A loop hanging from a box's lid is pushed in under this part, which holds the lid down and keeps the loop from shaking open. Measure from the middle of the base's upper rim, on the front face: x along, y down, z outward.

- The front wall has two 5.1 mm holes at x = ±11, y = 7.5. Its thickness is 9 mm, reduced to 6 mm round the holes by 8.5 mm recesses from inside.
- Shut, the loop's crossbar has its upper face at y = 12.8 and spans z = 1.5 to 5.5. In that face, at x = 0, z = 3, is a conical dimple 1.7 mm wide and 0.5 mm deep. A 20° ramp leads to it from behind.
- The loop's legs pass at each side, inner faces at x = ±18, with their backs at z = 1.5. They turn on pins at y = -10.5, z = 3.5, with about 25 N mm of drag.
- The crossbar pulls upward with up to 25 N.
- Swinging the loop in or out should take 5 to 15 N, with a click, for 10,000 cycles.
- No adjustment at assembly; no visible screws; 20,000 a year.

Holding and clicking are separate jobs here. The pull is taken by the flat underside at y = 12.5, just above the crossbar. The click comes from a ball plunger, 3 x 7 mm and 7 to 11 N, made to order and pressed flush into that face at z = 3. Its 2 mm ball stands out by up to 0.7 mm and drops into the dimple. A rigid lip would need closer fitting.

The body is a chromed zinc die casting, 35.4 mm wide and 5.5 mm thick, on a 1 mm flange that clears the legs by 0.5 mm. The back is cored, but a 5.5 mm rib stays solid round the plunger's bore. That is drilled 2.8 mm and reamed to 2.97 mm for a press fit.

Two posts, 5 mm in diameter and 5.8 mm long, are tapped M2.5 for screws from inside. Their washers nip the wall by 0.2 mm and then seat.

With a stock plunger of 4.5 to 7.5 N, I estimate the finger force when greased at just under 5 N to swing the loop out and about 4 N to swing it in, and at about 19 N with all grease gone, so it would miss the target at both ends. A stiffer spring alone would lift all three figures. So the plunger has both a spring of 7 to 11 N and a hard carbon (DLC) coating on its ball that keeps dry friction to 0.25 at most.

That meets the target, at about 5.5 N in and 7 N out when greased, and about 12 N dry. About 1 N of each greased figure is the pins' drag, and the rest grows with the spring, about 1.5 times: 3 x 1.5 + 1 = 5.5 N in, and 3.9 x 1.5 + 1 = 6.9 N out. Dry, the spring presses with at most 9.3 N as the ball rides out over the crossbar. The dimple's 31° wall, with friction there and in the sleeve, makes that 9.3 x tan 45° / (1 - 0.25) = 12.4 N at the ball. The finger pushes about 26 mm from the pins and the ball 23.3 mm, so it feels 12.4 x 23.3 / 26 + 1 = 12 N.

CAD program (FreeCAD, mm):

```python
"""Clasp catch."""

from math import cos, radians, sin, tan

import FreeCAD as App
import Part
from FreeCAD import Vector

WALL = 9
CLASP_W, CLASP_T, FLANGE_T = 46, 5.5, 1
LOOP_BAR = 5
LOOP_PLAY = 0.3
BLOCK_W, BLOCK_H, BLOCK_GAP = CLASP_W - 2 * (LOOP_BAR + LOOP_PLAY), 12.5, 0.15
CORNER_R = 0.6
EDGE_R = 0.3
DRAFT, CORE_DRAFT = 1.5, 3
FACE_T, RIM_T, POCKET_R, ROOT_R = 1.5, 1.5, 0.8, 0.4
POST_D = 5
POST_X = 11
POST_Y = 7.5
RECESS_DEPTH = 3
NIP = 0.2
POST_L = WALL - RECESS_DEPTH - NIP
CORED_D, CORED_L = 1.85, 5.5  # lead for the posts' tap drill
POST_THREAD, POST_TAP_DRILL, POST_TAP_DEPTH, POST_DRILL_DEPTH = 2.5, 2.05, 6, 7.5  # M2.5
DETENT_Z, DETENT_RIB = 3, 5.5
SLEEVE_L = 7
BORE_D, BORE_DRILL, BORE_DEPTH = 2.97, 2.8, 7.5  # reamed for the 3 x 7 ball plunger, 7 to 11 N with a DLC-coated ball
POINT_ANGLE = 31
DRILL_POINT = tan(radians(POINT_ANGLE))


def drill(d, depth):
    """The hole that a twist drill leaves, from the origin down."""
    down = Vector(0, 0, -1)
    shank = Part.makeCylinder(d / 2, depth, Vector(0, 0, 0), down)
    point = Part.makeCone(d / 2, 0, d / 2 * DRILL_POINT, Vector(0, 0, -depth), down)
    return shank.fuse(point)


def arc_outline(arcs, inset, z):
    """A closed wire of arcs (x, y, radius, first angle, last angle) joined by lines, moved inwards."""
    points = []
    for x, y, r, first, last in arcs:
        r += inset if last < first else -inset  # clockwise arcs are hollow
        angles = [radians(a) for a in (first, (first + last) / 2, last)]
        points.append([Vector(x + r * cos(a), y + r * sin(a), z) for a in angles])
    edges = []
    for arc, following in zip(points, points[1:] + points[:1]):
        edges.append(Part.Arc(*arc).toShape())
        edges.append(Part.LineSegment(arc[2], following[0]).toShape())
    return Part.Wire(edges)


def drafted_solid(arcs, height, draft):
    """A solid on the XY plane that narrows upwards by the draft angle."""
    bottom = arc_outline(arcs, 0, 0)
    top = arc_outline(arcs, height * tan(radians(draft)), height)
    return Part.makeLoft([bottom, top], True, True)


def fillet_top(solid, height, radius):
    edges = [e for e in solid.Edges if e.CenterOfMass.z > height - 1e-3]
    return solid.makeFillet(radius, edges)


def drafted_plate(width, thickness):
    """A plate of the block's height with rounded corners and drafted sides."""
    x = width / 2 - CORNER_R
    low, high = BLOCK_GAP + CORNER_R, BLOCK_H - CORNER_R
    arcs = [
        (-x, low, CORNER_R, 180, 270),
        (x, low, CORNER_R, 270, 360),
        (x, high, CORNER_R, 0, 90),
        (-x, high, CORNER_R, 90, 180),
    ]
    return drafted_solid(arcs, thickness, DRAFT)


def core_pocket():
    """The pocket round the post at +x, between the rim and the detent's rib."""
    inner, outer = DETENT_RIB / 2, BLOCK_W / 2 - RIM_T
    low, high = BLOCK_GAP + RIM_T, BLOCK_H - RIM_T
    near, far = POST_X - POST_D / 2, POST_X + POST_D / 2
    arcs = [
        (inner + POCKET_R, low + POCKET_R, POCKET_R, 180, 270),
        (outer - POCKET_R, low + POCKET_R, POCKET_R, 270, 360),
        (outer - POCKET_R, high - POCKET_R, POCKET_R, 0, 90),
        (far + POCKET_R, high - POCKET_R, POCKET_R, 90, 180),
        (POST_X, POST_Y, POST_D / 2, 0, -180),
        (near - POCKET_R, high - POCKET_R, POCKET_R, 0, 90),
        (inner + POCKET_R, high - POCKET_R, POCKET_R, 90, 180),
    ]
    depth = CLASP_T - FACE_T
    return fillet_top(drafted_solid(arcs, depth, CORE_DRAFT), depth, ROOT_R)


def catch_casting():
    """A flanged block with two posts behind it, cored out round the posts and the rib."""
    block = fillet_top(drafted_plate(BLOCK_W, CLASP_T), CLASP_T, EDGE_R)
    block = block.fuse(drafted_plate(CLASP_W, FLANGE_T)).removeSplitter()
    pocket = core_pocket()
    block = block.cut(pocket).cut(pocket.mirror(Vector(0, 0, 0), Vector(1, 0, 0)))
    for x in (-POST_X, POST_X):
        tip = Vector(x, POST_Y, -POST_L)
        post = Part.makeCone(POST_D / 2 - POST_L * tan(radians(DRAFT)), POST_D / 2, POST_L, tip)
        core = Part.makeCone(CORED_D / 2, CORED_D / 2 - CORED_L * tan(radians(CORE_DRAFT)), CORED_L, tip)
        block = block.fuse(post).removeSplitter().cut(core)
    return block


def with_tapped_posts(casting):
    block = casting
    tap_drill = drill(POST_TAP_DRILL, POST_DRILL_DEPTH).rotated(Vector(0, 0, 0), Vector(1, 0, 0), 180)
    thread = Part.makeCylinder(POST_THREAD / 2, POST_TAP_DEPTH)
    for x in (-POST_X, POST_X):
        tip = Vector(x, POST_Y, -POST_L)
        block = block.cut(tap_drill.translated(tip)).cut(thread.translated(tip))
    return block


mouth = Vector(0, BLOCK_H, DETENT_Z)
bore = drill(BORE_DRILL, BORE_DEPTH).rotated(Vector(0, 0, 0), Vector(1, 0, 0), -90).translated(mouth)
sleeve = Part.makeCylinder(BORE_D / 2, SLEEVE_L, mouth, Vector(0, -1, 0))

result = with_tapped_posts(catch_casting()).cut(bore).cut(sleeve).removeSplitter()
Part.show(result)
```
